The drum of a rice mixer hangs between two arms, and this beam joins the arms to the shaft's hub. Zero is the centre of its front face, on the drum's axis.

- Arms: 3 mm stainless plates against the beam's ends, with inner faces 432 mm apart.
- Hub: its flange lies on the front face, and its 42 mm boss reaches 42 mm back. The flange has four M6 threads on a 70 mm circle, at 45° to the beam. The screws have to come from behind, as the drum's parts cover the front.
- Front face: M5 threads at 118 and 175 mm to each side, for a guard and stops.
- A stainless hoop round the hub is notched for a beam 80 mm high.
- A fixed nozzle ends 46 mm behind the front face; leave 5 mm.

Drum and rice weigh 102 N and act 197 mm ahead of the beam's mid-depth. At a quarter turn one arm may take it all. The load reverses every turn. Peak torque is 24 N m. Vinegar vapour reaches it. 500 a year.

The arms twist and bend the beam in turn, so a closed section is right. Stainless box section of 80 × 40 × 2 mm fits the hoop's notch and leaves 6 mm to the nozzle. It is sawn to 432 mm.

A 42.1 mm bore goes through both walls in one set-up, so the hub's boss is held front and rear. This is the weakest section. At a quarter turn it sees 102 × 0.197 = 20 N m on about 3,300 mm³, or 6 MPa. The 2 mm wall is therefore ample, even with a load that reverses.

The hub's screws clamp only the front wall, through 6.6 mm holes, so tightening them can't crush the box. Opposite each, the rear wall has a 12 mm hole that lets the 10 mm screw head and its key through.

A 2 mm wall is thin for M5 threads. Four 7 mm holes, countersunk to 9 mm, take blind rivet nuts that lie flush. The beam is polished for cleaning.

The model, in CadQuery:

```python
"""Beam. The origin is on the drum's axis, 48 mm behind the centre of the front face; x runs along the beam, y to the rear and z up."""

import math
import cadquery as cq

CLEAR = {3: 3.4, 4: 4.5, 5: 5.5, 6: 6.6, 8: 9.0}
BOLT_CIRCLE = 70
BOLTS = [(BOLT_CIRCLE / 2 * math.cos(math.radians(a)), BOLT_CIRCLE / 2 * math.sin(math.radians(a))) for a in (45, 135, 225, 315)]
HUB_D = 42
BEAM_H, BEAM_D, BEAM_WALL, BEAM_Y = 80, 40, 2, -28
ARM_X = 219
ARM_T = 3
BEAM_FRONT, BEAM_REAR, BEAM_HALF = BEAM_Y - BEAM_D / 2, BEAM_Y + BEAM_D / 2, ARM_X - ARM_T
DISC_SCREW_X = 175
BUMPER_X = 118
RIVET_NUT_D = 7
RIVET_NUT_HEAD = 9

BEAM_NUTS = [(side * x, 0) for side in (1, -1) for x in (BUMPER_X, DISC_SCREW_X)]
BEAM_BORE, BEAM_ACCESS = HUB_D + 0.1, 12

front = cq.Workplane("XZ", origin=(0, BEAM_FRONT, 0))
rear = cq.Workplane("XZ", origin=(0, BEAM_REAR, 0))

inside = (
    cq.Workplane("XY", origin=(0, BEAM_Y, 0))
    .box(2 * BEAM_HALF, BEAM_D - 2 * BEAM_WALL, BEAM_H - 2 * BEAM_WALL)
    .edges("|X")
    .fillet(BEAM_WALL)
)

beam = (
    cq.Workplane("XY", origin=(0, BEAM_Y, 0))
    .box(2 * BEAM_HALF, BEAM_D, BEAM_H)
    .edges("|X")
    .fillet(2 * BEAM_WALL)
    .cut(inside)
    .copyWorkplane(front)
    .circle(BEAM_BORE / 2)
    .cutBlind(-BEAM_D)
    .copyWorkplane(front)
    .pushPoints(BOLTS)
    .circle(CLEAR[6] / 2)
    .cutBlind(-BEAM_WALL)
    .copyWorkplane(rear)
    .pushPoints(BOLTS)
    .circle(BEAM_ACCESS / 2)
    .cutBlind(BEAM_WALL)  # for the hub screws' heads and their key
    .copyWorkplane(front)
    .pushPoints(BEAM_NUTS)
    .cskHole(RIVET_NUT_D, RIVET_NUT_HEAD, 90, depth=2 * BEAM_WALL)
)

result = beam
```
